- Holds one hand screw of a robot's removable lid, reaching in from the hull's rear wall.
- Rear wall: 3 mm 5052 aluminium, upright. Its inner face is the datum, and the tab's top is level with the wall's rim.
- Screw: M5, from above, axis 44 mm in from that face. A collar round it, 8 mm in diameter, seats on the tab's top.
- Load: the lid's foam seal pulls up with about 50 N at the screw.
- Room: the battery lifts out 72 mm from the wall.
- The thread must survive frequent opening.
- 100 a year; damp air inside the hull.

This is a short cantilever, so a flat strip is enough. It is laser cut from the same 3 mm 5052 as the wall, which makes the weld simple, and it is coated with the hull.

The strip is 24 mm wide. The seal's 50 N at 44 mm gives 2,200/(24 × 9/6) = 61 MPa at the weld. Welding softens 5052 to a yield of about 90 MPa, so that holds. The tip lifts by about 0.4 mm.

Three millimetres of aluminium is a poor thread for a screw that is opened often. A steel M5 clinch nut goes into a 6.4 mm hole from below instead. The strip ends 8 mm past the screw, 52 mm from the wall and 20 mm short of the battery. Its two free corners are rounded to 6 mm, since hands reach past them.

CAD program (build123d, mm):

```python
"""Rear tab. The origin is on the screw's axis, level with the tab's top; x runs away from the wall, whose inner face is at x = -44."""

from build123d import *

CLINCH = {3: (4.2, 6.3, 1.5), 4: (5.4, 7.9, 2), 5: (6.4, 8.7, 2), 6: (8.7, 11, 4)}  # self-clinching nuts: hole, body, height
HULL_T = 3
TAB_W = 24
TAB_END = 8
LID_KNOBS = [(-48, 47), (112, 445), (-112, 445)]


def outline(radius, *corners):
    """A polygon with round corners; a corner's third number is a radius of its own."""
    with BuildSketch() as shape:
        with BuildLine():
            FilletPolyline(*(c[:2] for c in corners), radius=[c[2] if len(c) > 2 else radius for c in corners], close=True)
        make_face()
    return shape.sketch


REAR_TAB = LID_KNOBS[0][1] - HULL_T
reach = REAR_TAB
wide = TAB_W
end = TAB_END
hole = CLINCH[5][0]

with BuildPart() as tab:
    with BuildSketch():
        add(outline(0, (-reach, -wide / 2), (end, -wide / 2, 6), (end, wide / 2, 6), (-reach, wide / 2)))
        Circle(hole / 2, mode=Mode.SUBTRACT)
    extrude(amount=-HULL_T)

result = tab.part
```
